On the output shaft of a gearhead, this gear drives the large wheel that rolls a robot's forearm. The wheel has 69 straight teeth of module 4 at 20°, is 40 mm wide and lies 180 mm from the shaft, a distance that can be adjusted by about 0.2 mm; the shaft is 45 mm thick with a 14 mm wide key, is 43 mm long from its shoulder, starts 2 mm before the wheel's near face, and ends in an M12 thread with a 56 mm washer. It passes 360 Nm steadily and 1,000 Nm at peak in both directions, at up to 93 rpm in oil, and play must be as small as possible; 1,500 are wanted each year.

A distance of 180 mm and 69 teeth of module 4 leave 21 teeth, a pitch diameter of 84 mm and a tip diameter of 92 mm. The steady tooth force is 360 / 0.042 = 8.6 kN, and the flanks see about 800 N/mm². Nitrided 42CrMo4 bears about 1,000.

I turn and broach the blank from hardened and tempered bar, grind the bore, and hob the teeth from that bore before nitriding. No quench follows, so the teeth stay true without flank grinding. Each tooth is only 0.02 mm thinner than nominal, since the adjustable distance sets the play.

The gear is 44 mm wide. It overlaps the wheel by 2 mm on each side and stands 1 mm past the shaft's end, so the washer clamps the gear and not the shaft. The bore is 0.03 mm tight. The keyway lies under a tooth and leaves about 10 mm of steel to the tooth roots.

The model, in CadQuery:

```python
"""Pinion 4."""

import cadquery as cq
from math import acos, atan2, cos, degrees, hypot, pi, radians, sin, tan

module, teeth, width, backlash = 4, 21, 44, 0.005  # backlash: modules off each tooth
DEDENDUM = 1.22  # in modules
TIGHT = 0.03  # interference of keyed hubs
LEAD = 0.5  # lead-in chamfer


def polar(r, angle):
    return r * cos(radians(angle)), r * sin(radians(angle))


def evenly(count, first=0):
    return tuple(first + 360 * k / count for k in range(count))


tip_d = module * (teeth + 2)
pitch_r = module * teeth / 2
base, root, tip = pitch_r * cos(radians(20)), pitch_r - DEDENDUM * module, pitch_r + 1.1 * module


def half(r):
    involute = [tan(a) - a for a in (radians(20), acos(min(base / r, 1)))]
    return degrees((pi / 2 - backlash) / teeth + involute[0] - involute[1])


def swept(s):
    """Radius and angle of the fillet that the hob's corner leaves as it rolls out by s."""
    corner = module * (pi / 4 - DEDENDUM * tan(radians(20)) + backlash / 2)
    return hypot(root, s), 180 / teeth - degrees(atan2(s, root) + (corner - s) / pitch_r)


def toothed():
    """20 degree involute teeth, one of them on +x, running out past the tip circle."""
    *heel, (foot, _) = (swept(f * (pitch_r - root) / tan(radians(20))) for f in (0, 0.25, 0.5, 0.75, 1))
    flank = [(r, half(r)) for r in (foot + (tip - foot) * f for f in (0, 0.15, 0.4, 0.7, 1))]
    heel.append(flank[0])

    outline = cq.Workplane("XY").moveTo(*polar(root, -heel[0][1]))
    for a in evenly(teeth):
        outline = (
            outline
            .spline([polar(r, a - b) for r, b in heel[1:]], includeCurrent=True)
            .spline([polar(r, a - b) for r, b in flank[1:]], includeCurrent=True)
            .lineTo(*polar(tip, a + half(tip)))
            .spline([polar(r, a + b) for r, b in flank[-2::-1]], includeCurrent=True)
            .spline([polar(r, a + b) for r, b in heel[-2::-1]], includeCurrent=True)
            .threePointArc(polar(root, a + 180 / teeth), polar(root, a + 360 / teeth - heel[0][1]))
        )
    return outline.close().extrude(width)


SHAFT_4_D = 45
wide, proud = 14, 3.5  # DIN 6885: the key's width and height above the shaft

blank = (
    cq.Workplane("XY")
    .circle(tip_d / 2)
    .circle((SHAFT_4_D - TIGHT) / 2)
    .extrude(width)
    .edges("%CIRCLE")
    .chamfer(LEAD)
)

# A keyway on +x, with play over the key
keyway = cq.Workplane("XY").box(SHAFT_4_D / 2 + proud + 0.3, wide, width, centered=(False, True, False))

result = blank.intersect(toothed()).cut(keyway)
```
